Two small pulleys lead a 0.8 mm cord to the index finger of a robotic hand. Design the cover that hides them, steadies their axles' tops and keeps a slack cord in the first pulley.

Datum: the first axle, on the palm frame's top face; x to the fingers, y to the thumb. The second axle is at (7.3, 5.0). Both are 2 mm pins, fixed in the frame, that end 4.6 mm above it. The pulleys are 8.4 mm across, with bushes up to 3.2 mm high.

Cords leave at 1.7 mm height through the frame's front edge, at (13.3, 7.6) for the index finger and (14.7, -16.5) for the middle one. From the middle finger's cord that edge runs by (15.1, -10.5) and (12.4, 1.6) to its corner at (14.0, 12.5). A second cover meets yours along the middle finger's cord. A boss of the palm shell, 6.6 mm across, comes down at (1.5, 9.4). Stay within 6 mm of height: over the edge toward the thumb, the hand's skin leaves no more.

Quantity: 30 a year.

I make it a roof with a thin skirt. The skirt is 0.8 mm thick, follows the frame's front edge and stands on it, so no pulley shows. The cords pass it through gates 1.8 mm wide; the middle finger's gate is shared with the other cover, with a 0.1 mm gap between the two.

The roof's underside is 3.4 mm above the frame, 0.2 mm over the bushes. It is 2.6 mm thick, so the axles reach 1.2 mm into blind holes and don't show. These holes are reamed to 1.97 mm and grip the pins, which also holds the cover on without screws. If the pins reached the very ends of the holes, there would be no room for the reamer's tapered tip or for the spread of sintering, and the skirt might stand off the frame. So the holes are 1.8 mm deep, 0.6 mm more than the pins need, which leaves 0.8 mm of roof over them.

A 1.6 mm post hangs from the roof, 0.3 mm from the first pulley's rim. The 0.8 mm cord can't slip out between them. A 7.2 mm opening clears the shell's boss.

Post, skirt and gates are easy to sinter in PA12 and need no mould.

The model, in build123d:

```python
"""Index idler cover, drawn from the hand's origin: the brief's datum lies at (119.5, 24.9, 2.8), with the same axes."""

import math
from functools import cache
from build123d import *

SEAM_GAP = 0.1
PALM_SCREWS = ((47, -24.5), (121, 34.3))
FRAME_Z = (-11, 2.8)
MOTOR_Y = -5
MOTOR_X = 59
GEARHEAD_L = 18
MOTOR_L = 39.5
CORD_Z = 4.5
SHEAVE_R = 3.75
SHEAVE_RIM = 0.45
AXLE_D = 2
BUSH_L = 3
AXLE_TOP, IDLER_COVER_T, KEEPER_D = CORD_Z + BUSH_L / 2 + 0.2, 1.2, 1.6
AXLE_SPARE = 0.6  # how far the axles' holes run on past their ends, for the reamer's tip and the spread of sintering
CARRIAGE_Y = (MOTOR_Y - 22.4, MOTOR_Y + 22.4)
IDLERS = {"corner": (55.5, CARRIAGE_Y[0]), "cross in": (61, CARRIAGE_Y[0] + 2 * SHEAVE_R), "cross out": (61, CARRIAGE_Y[1] - 2 * SHEAVE_R),
          "ring turn": (114, -19.7), "ring lead": (122, -16.8), "index turn": (119.5, CARRIAGE_Y[1] + 2 * SHEAVE_R), "index lead": (126.8, 29.9)}
KEEPERS = {"ring turn": 335, "ring lead": 130, "index turn": 310}  # where a post of its cover keeps a slack cord on an idler; a boss of the shell does it for the fourth
IDLER_COVER_TOP, IDLER_SKIRT, IDLER_BEVEL, CORD_GATE = 8.8, 0.8, 1.2, 1.8  # the two idler covers carry the frame's edge up to the palm shell
FINGERS = {"index": (142.5, 31, -8.5, -1, 4), "middle": (144, 7.7, -4, -1, 1.5), "ring": (137, -13.2, 2, -2.5, 0.5), "little": (117.3, -33.2, -6, -4, 0.5)}
KNUCKLE_Z = -3.5
MOUNT_BACK = -9
SPREAD_X = -13.5
PAD_GAP = 0.85
ADD, CUT, KEEP = Mode.ADD, Mode.SUBTRACT, Mode.INTERSECT
Z = Vector(0, 0, 1)
TIGHT = 0.03


def polar(r, angle):
    return r * math.cos(math.radians(angle)), r * math.sin(math.radians(angle))


def polygon(points, plane=Plane.XY):
    """A face through points (u, v). A third number rounds that corner, or chamfers it if negative."""
    edges, ends = [], []
    for before, here, after in zip(points[-1:] + points[:-1], points, points[1:] + points[:1]):
        p, size = Vector(here[:2]), here[2] if len(here) > 2 else 0
        a, b = (Vector(before[:2]) - p).normalized(), (Vector(after[:2]) - p).normalized()
        half = math.radians(a.get_angle(b)) / 2
        reach = size / math.tan(half) if size > 0 else -size
        ends.append((p + a * reach, p + b * reach))
        if size > 0:
            edges.append(Edge.make_three_point_arc(ends[-1][0], p + (a + b).normalized() * size * (1 / math.sin(half) - 1), ends[-1][1]))
        elif size < 0:
            edges.append(Edge.make_line(*ends[-1]))
    edges += [Edge.make_line(a[1], b[0]) for a, b in zip(ends, ends[1:] + ends[:1]) if (a[1] - b[0]).length > 1e-6]
    return plane * Face(Wire(edges))


def plan(points, z0, z1, mode=ADD):
    """An outline in x and y, from z0 to z1."""
    extrude(polygon(points, Plane.XY.offset(z0)), z1 - z0, dir=Z, mode=mode)


def boss(at, way, d, length, mode=ADD):
    add(Solid.make_cylinder(d / 2, length, Plane(at, z_dir=way)), mode=mode)


def hole(at, way, d, depth):
    boss(at, way, d, depth, CUT)


def mount_place(name):
    """A finger's mount in the hand: its knuckle's axis is y through the origin."""
    x, y, angle = FINGERS[name][:3]
    return Pos(x, y, KNUCKLE_Z) * Rot(0, 0, angle)


def on_mount(name, x, y, swing=0):
    """A place on a mount's plan, swung about its spread screw, as the palm has it."""
    p = (mount_place(name) * Pos(SPREAD_X, 0) * Rot(0, 0, swing) * Pos(x - SPREAD_X, y)).position
    return p.X, p.Y


def frame_front():
    """The frame's edge along the knuckles, from the little finger to the index."""
    face = MOUNT_BACK - PAD_GAP
    return [(122, -25, 4), (*on_mount("ring", face, -5), 2), (*on_mount("ring", face, 9), 3), (*on_mount("middle", face, -6), 1), on_mount("middle", face, 6), on_mount("index", face, -6),
            (*on_mount("index", face, 5), 1)]


@cache
def idler_hood():
    """A plain roof over the four idlers, whose skirt stands on the frame's edge and has a gate for each cord."""
    tail, floor = MOTOR_X + GEARHEAD_L + MOTOR_L + 1, FRAME_Z[1]
    back = [(114, 37.4), (114, 14, 2), (tail, 9), (tail, -14.6), (111.5, -14.6), (109.4, -17), (109.4, -25)]
    outline = polygon([*frame_front(), *back], Plane.XY.offset(floor))
    with BuildPart() as part:
        extrude(outline, IDLER_COVER_TOP - IDLER_BEVEL - floor, dir=Z)
        extrude(Pos(0, 0, IDLER_COVER_TOP - IDLER_BEVEL - floor) * Pos(-IDLER_BEVEL, 0) * outline & Pos(0, 0, IDLER_COVER_TOP - IDLER_BEVEL - floor) * outline, IDLER_BEVEL, dir=Z)
        extrude(Face(outline.outer_wire().offset_2d(-IDLER_SKIRT)), AXLE_TOP - floor, dir=Z, mode=CUT)
        plan([(100, -25 + IDLER_SKIRT), (tail + 2, -25 + IDLER_SKIRT), (tail + 2, 30), (130, 35), (130, 45), (100, 45)], floor, AXLE_TOP, CUT)
        for name in ("ring", "middle", "index"):
            plan([on_mount(name, x, way * CORD_GATE / 2) for x, way in ((-13, -1), (0, -1), (0, 1), (-13, 1))], floor, AXLE_TOP, CUT)
        for name, at in list(IDLERS.items())[3:]:
            hole((*at, AXLE_TOP), Z, AXLE_D - TIGHT, IDLER_COVER_T + AXLE_SPARE)
            if name in KEEPERS:
                boss(Vector(*at, AXLE_TOP) + Vector(polar(SHEAVE_R + SHEAVE_RIM + 0.3 + KEEPER_D / 2, KEEPERS[name])), -Z, KEEPER_D, AXLE_TOP - floor)
        hole((*PALM_SCREWS[1], floor), Z, 7.2, IDLER_COVER_TOP)  # room of the shell's boss
    return part.part


def idler_cover(way):
    """The hood is parted behind the middle finger's mount."""
    add(idler_hood())
    plan([on_mount("middle", x, way * y) for x, y in ((-50, SEAM_GAP / 2), (10, SEAM_GAP / 2), (10, 50), (-50, 50))], 0, IDLER_COVER_TOP, KEEP)


@cache
def make_index_idler_cover():
    with BuildPart() as part:
        idler_cover(1)
    return part.part


result = make_index_idler_cover()
```
